- Carries the rotor of a 400 W servo motor and drives a coupling or gearbox.
- Datum: mounting face, z = 0, rearward positive.
- Output: 14 h6, ending at z = -30, for a 5 mm DIN 6885 key and an M5 screw in the end.
- Seal lip for a 15 mm shaft at about z = -1.8.
- Bearings: 15 x 35 x 11 from z = 3.5 to 14.5, put on from the front; 10 x 30 x 9 from z = 69 to 78, put on from the rear. A DIN 471 circlip holds each on its outer side.
- Rotor core: bore 15.08, z = 22.5 to 64.5, with an inward key tab 2.9 wide reaching to 6.3 from the axis. A ring of bore 15.00 and 2.5 thick is shrunk on at each end of it.
- Encoder magnet's holder: stem 3.97 x 5, seated on the end face at z = 80.5.
- Loads: 245 N across at z = -15, 98 N along either way, 3.8 N m reversing, 3000 rpm.
- 12,000 a year.

Parts go on from both ends, so the shaft steps down both ways from a 19 mm collar between z = 14.5 and 20. The collar stops the front bearing on one side and the first shrunk ring on the other. I turn it from C45, which can be induction-hardened under the seal, and grind the seats; reliefs 1.1 mm wide let the wheel run out.

The seal's track is 14.96 mm, just under the 15.01 mm journal, so the bearing slides over it without marking it. The rotor's seat is 15.03 mm: 0.03 mm of grip for the rings and 0.05 mm of room for the core's glue.

Bending peaks at the front bearing, about 5.5 N m on the 14.6 mm relief, which gives 18 MPa. The output keyway is 22 mm long and open at the end, and it stops at z = -8, clear of the seal's track. The core's keyway runs out at the rear journal's shoulder, so the tab slides in from behind.

CAD program (CadQuery, mm):

```python
"""Shaft. z = 0 lies in the mounting face; both keyways look along +x."""

import cadquery as cq

FRAME = 60
LEAD_IN = 0.5
TAP_DRILL = {2: 1.6, 2.5: 2.05, 3: 2.5, 4: 3.3, 5: 4.2, 12: 11}
FRONT_BEARING, REAR_BEARING = (15, 35, 11), (10, 30, 9)  # 6202 and 6200, shielded, clearance C3
FRONT_BEARING_AT, REAR_BEARING_AT = 3.5, 69
BEARING_GRIP = 0.01  # m5 journals
FRONT_CLIP = dict(groove=14.3, slot=1.1, thick=1, lug=3.6, back=2.2, hole=1.7, gap=3.3)  # DIN 471 15 x 1
REAR_CLIP = dict(groove=9.6, slot=1.1, thick=1, lug=3.3, back=1.8, hole=1.5, gap=2.4)  # DIN 471 10 x 1
SHAFT_D, SHAFT_OUT, SHAFT_CHAMFER = 14, 30, 0.7  # h6
STEP_AT, TRACK_D = -4.5, 14.96  # the seal's track
KEY_W, KEY_DEPTH = 5, 3  # DIN 6885, open at the end; the key comes with the coupling
KEY_L = 22
END_THREAD, END_SINK = 5, 5.6
END_THREAD_DEPTH, END_DRILL_DEPTH = 10, 13
COLLAR_D, CORE_SEAT_D, SHAFT_END_AT = 19, 15, 80.5
PRESS = 0.03
RELIEF_W, RELIEF_DEPTH = 1.1, 0.2  # grinding reliefs
TAB_W = 3
TAB_DEPTH = 1.4
STACK_AT = 22.5
BALANCE_T = 2.5
STEM_D = 4
STEM_L = 5
STEM_HOLE_DEPTH = 6.5


def half_section(corners):
    """The half section of a round feature, through (radius, z) corners."""
    return cq.Workplane("XZ").polyline(corners).close()


def drilled(d, depth, face, way):
    """The section of a blind hole that ends in the drill's point."""
    return [(0, face), (d / 2, face), (d / 2, face + way * depth), (0, face + way * (depth + 0.3 * d))]


JOURNAL_D, REAR_JOURNAL_D, ROTOR_SEAT_D = FRONT_BEARING[0] + BEARING_GRIP, REAR_BEARING[0] + BEARING_GRIP, CORE_SEAT_D + PRESS
COLLAR_FROM, COLLAR_TO = FRONT_BEARING_AT + FRONT_BEARING[2], STACK_AT - BALANCE_T
FRONT_GROOVE_AT, REAR_GROOVE_AT = FRONT_BEARING_AT - FRONT_CLIP["slot"], REAR_BEARING_AT + REAR_BEARING[2]
SHAFT_GROOVES = [(FRONT_GROOVE_AT, FRONT_CLIP["groove"], FRONT_CLIP["slot"]), (REAR_GROOVE_AT, REAR_CLIP["groove"], REAR_CLIP["slot"]),
                 (COLLAR_FROM - RELIEF_W, FRONT_BEARING[0] - 2 * RELIEF_DEPTH, RELIEF_W), (COLLAR_TO, CORE_SEAT_D - 2 * RELIEF_DEPTH, RELIEF_W),
                 (REAR_BEARING_AT, REAR_BEARING[0] - 2 * RELIEF_DEPTH, RELIEF_W)]

shaft = half_section([
    (0, -SHAFT_OUT), (SHAFT_D / 2 - SHAFT_CHAMFER, -SHAFT_OUT), (SHAFT_D / 2, SHAFT_CHAMFER - SHAFT_OUT), (SHAFT_D / 2, STEP_AT),
    (TRACK_D / 2, STEP_AT + 2 * LEAD_IN), (TRACK_D / 2, FRONT_BEARING_AT), (JOURNAL_D / 2, FRONT_BEARING_AT), (JOURNAL_D / 2, COLLAR_FROM),
    (COLLAR_D / 2, COLLAR_FROM), (COLLAR_D / 2, COLLAR_TO), (ROTOR_SEAT_D / 2, COLLAR_TO), (ROTOR_SEAT_D / 2, REAR_BEARING_AT - LEAD_IN),
    (ROTOR_SEAT_D / 2 - LEAD_IN, REAR_BEARING_AT), (REAR_JOURNAL_D / 2, REAR_BEARING_AT), (REAR_JOURNAL_D / 2, SHAFT_END_AT - LEAD_IN),
    (REAR_JOURNAL_D / 2 - LEAD_IN, SHAFT_END_AT), (0, SHAFT_END_AT)]).revolve(360, (0, 0), (0, 1))
for z, d, width in SHAFT_GROOVES:
    groove = half_section([(d / 2, z), (COLLAR_D, z), (COLLAR_D, z + width), (d / 2, z + width)])
    shaft = shaft.cut(groove.revolve(360, (0, 0), (0, 1)))

# M5 in the output end, and the reamed hole for the magnet holder; both mouths are 60 degree centres
end_drill = half_section(drilled(TAP_DRILL[END_THREAD], END_DRILL_DEPTH, -SHAFT_OUT, 1)).revolve(360, (0, 0), (0, 1))
shaft = shaft.cut(end_drill).faces("<Z").workplane().cskHole(END_THREAD, END_SINK, 60, depth=END_THREAD_DEPTH)
stem_drill = half_section(drilled(STEM_D, STEM_HOLE_DEPTH, SHAFT_END_AT, -1)).revolve(360, (0, 0), (0, 1))
shaft = shaft.cut(stem_drill).faces(">Z").workplane().cskHole(STEM_D, STEM_D + 2 * LEAD_IN, 60, depth=STEM_L)

for floor, width, end, way in ((SHAFT_D / 2 - KEY_DEPTH, KEY_W, KEY_L - SHAFT_OUT, -1), (CORE_SEAT_D / 2 - TAB_DEPTH, TAB_W, STACK_AT - TAB_W / 2, 1)):
    keyway = cq.Workplane("YZ").workplane(offset=floor).center(0, end + way * FRAME / 2).slot2D(FRAME, width, 90).extrude(KEY_DEPTH)
    shaft = shaft.cut(keyway)

result = shaft
```
